Six UV tubes run up into the head of a disinfection robot. This part closes the head from below round them and holds the plastic head shell.

All positions are from the vertical axis:

- Tubes: 25.7 mm across, at 86 mm radius, at 30 degrees and every 60 from there. They end 38 mm above the part's lower face. To come out, a tube first moves 20.6 mm outwards, then tilts down.
- The tubes stand in the flutes of a column, 92.5 mm in radius. Its top plate, 100 mm in radius, lies above this part, which is lowered over it.
- Four posts from the frame above, with M4 threads, at 118 mm radius: 60, 120, 240 and 300 degrees.
- Four lugs of the shell, with M4 threads, at 131 mm radius: 38, 142, 218 and 322 degrees. Their ends lie 3 mm above the shell's rim.
- The shell's rim has an inside radius of 138.2 mm. The shell's top is 127 mm above the rim.
- A light-tight hoop of 122.5 mm inside radius stands on top.
- Sideways pushes on the shell: up to 100 N.
- It faces the lamps for its whole life. 300 a year.

The tubes pass about 9 mm from this ring, so plastic is out. I cut it from 3 mm 5052 aluminium, which keeps the tower's top light, fills the step from rim to lugs exactly, and needs no bends.

The opening is the real design. A round hole big enough for a tube to move out would take away the metal at the posts. So the hole has a 102 mm radius, which just clears the standing tubes and the column's top plate, and each tube gets a notch 29 mm wide that reaches to 121 mm. There the tube can move out by 22 mm, more than the 20.6 mm it needs. The notches still end inside the hoop, so no light passes round it.

The posts fall between the notches. Eight 4.5 mm holes take the M4 screws. A 100 N push is about 25 N of shear for each lug. At the shell's top it also tips the shell, and pulls or presses on a lug with up to 50 N. Over the 49 mm from lug to post that bends the ring with about 2.5 N m, or 53 MPa beside the post's hole, a third of the 160 MPa that 5052-H32 bears at the least before it yields. The outside radius is 137.5 mm, 0.7 mm clear of the rim. Powder coat is a plastic too and chalks this close to the lamps, so the ring is anodised, with a layer of 0.01 mm. It stays undyed, since dyes can fade in this light. The layer takes less than 0.02 mm from any hole or gap, so the sizes stay as they are.

The part in build123d (millimetres):

```python
"""Head underside. A metal ring in the shell's rim, which bears the lamps' light."""

import math
from build123d import *

WALL = 3  # of all covers
TUBES = 6
LUG_R = 131
LUG_ANGLES = (38, 142, 218, 322)
HEAD_SEAT_R = 138.2
HEAD_OPEN_R, HEAD_NOTCH_R, HEAD_POST_R = 102, 121, 118
CLEAR = {3: 3.4, 4: 4.5, 5: 5.5, 6: 6.6}  # clearance holes


def polar(r, angle):
    return r * math.cos(math.radians(angle)), r * math.sin(math.radians(angle))


TUBE_ANGLES = [30 + k * 360 / TUBES for k in range(TUBES)]
LUGS = [polar(LUG_R, a) for a in LUG_ANGLES]
HEAD_POSTS = [polar(HEAD_POST_R, a) for a in (60, 120, 240, 300)]


def underside_opening():
    """The tubes pass here, and tilt out through the notches when they are changed.."""
    with BuildSketch() as opening:
        Circle(HEAD_OPEN_R)
        with PolarLocations(HEAD_NOTCH_R - 30, TUBES, TUBE_ANGLES[0]):
            SlotOverall(60, 29)
        fillet(opening.vertices().filter_by(lambda v: abs(math.hypot(v.X, v.Y) - HEAD_OPEN_R) < 0.01 and abs(v.Y) > 1), 3)
    return opening.sketch


def circles(d, points):
    with BuildSketch() as holes:
        with Locations(*points):
            Circle(d / 2)
    return holes.sketch


with BuildPart() as underside:
    with BuildSketch():
        Circle(HEAD_SEAT_R - 0.7)
        add(underside_opening(), mode=Mode.SUBTRACT)
        add(circles(CLEAR[4], HEAD_POSTS + LUGS), mode=Mode.SUBTRACT)
    extrude(amount=WALL)

result = underside.part  # anodised 0.01 thick, undyed: paint and powder coat chalk in the lamps' light
```
